Each end of a robot's rubber safety edge must be kept from peeling off its backing. The edge is 30 mm high and 10 mm thick and has a switching chamber inside that must not be squeezed. It is held by adhesive tape to the same flat steel face that this part lies on. Take as datum the point midway between two M4 nuts in that face, which sit 8 mm above and below it. The rubber ends 11 mm to one side of the datum, centred on its height. On the other side the cover's edge stands 8 mm away; above and below there are 17 mm of room. Shoes and trolleys will scuff the part. The need is 600 a year.

The part has to cover the rubber's end without pressing on it. I make a block that is screwed to the steel, with a lip that reaches over the edge.

The block is 34 × 32 mm and 14.5 mm thick, which leaves 1 mm to the cover's edge and 1 mm above and below. From 10 mm beside the screws outward it is milled away to a depth of 12 mm, 2 mm more than the rubber's own thickness. The remaining lip is 2.5 mm thick and covers the last 16 mm of the edge. The solid part bears on the steel and takes the pull of the screws. The rubber can come 0.7 mm too thick and its tape can add 1 mm, so with a recess of only 10 mm, tightening the screws could squeeze the edge by 1.7 mm. With 12 mm, at worst 0.3 mm stays free.

Two 4.5 mm holes take the M4 screws. Acetal stands scuffing, needs no paint and mills cleanly. At 600 a year an injection mould isn't worth its tool for so plain a block. The corners are rounded by 2 mm.

The part in build123d (millimetres):

```python
"""Bumper clamp. Screwed to the corner post, its lip over the bumper's end. The origin lies between its screws."""

from build123d import *

BUMPER_LOW = 30
BUMPER_H = 30
BUMPER_T = 10
LIP_GAP = 2  # over the bumper: 0.7 for thick rubber, 1 for its tape, and 0.3 free
BUMPER_END = 332
CLAMP_Y, CLAMP_SCREWS = (314, 348), [(321, 37), (321, 53)]
CLEAR = {3: 3.4, 4: 4.5, 5: 5.5, 6: 6.6, 8: 9, 10: 11}
DOWN = (Align.CENTER, Align.CENTER, Align.MAX)
CUT = Mode.SUBTRACT


def hole(d, depth, *places):
    """Round holes from each place down its z."""
    with Locations(*places or [(0, 0, 0)]):
        Cylinder(d / 2, depth, align=DOWN, mode=CUT)


near, far = (y - CLAMP_SCREWS[0][0] for y in CLAMP_Y)
step, top = BUMPER_END - 1 - CLAMP_SCREWS[0][0], BUMPER_T + LIP_GAP + 2.5
with BuildPart() as clamp:
    with BuildSketch():
        with Locations((near, 0)):
            RectangleRounded(far - near, BUMPER_H + 2, 2, align=(Align.MIN, Align.CENTER))
    extrude(amount=top)
    with Locations((step, 0, 0)):
        Box(far, 2 * BUMPER_H, BUMPER_T + LIP_GAP, align=(Align.MIN, Align.CENTER, Align.MIN), mode=CUT)
    hole(CLEAR[4], top, *[(0, z - BUMPER_LOW - BUMPER_H / 2, top) for _, z in CLAMP_SCREWS])

result = clamp.part
```
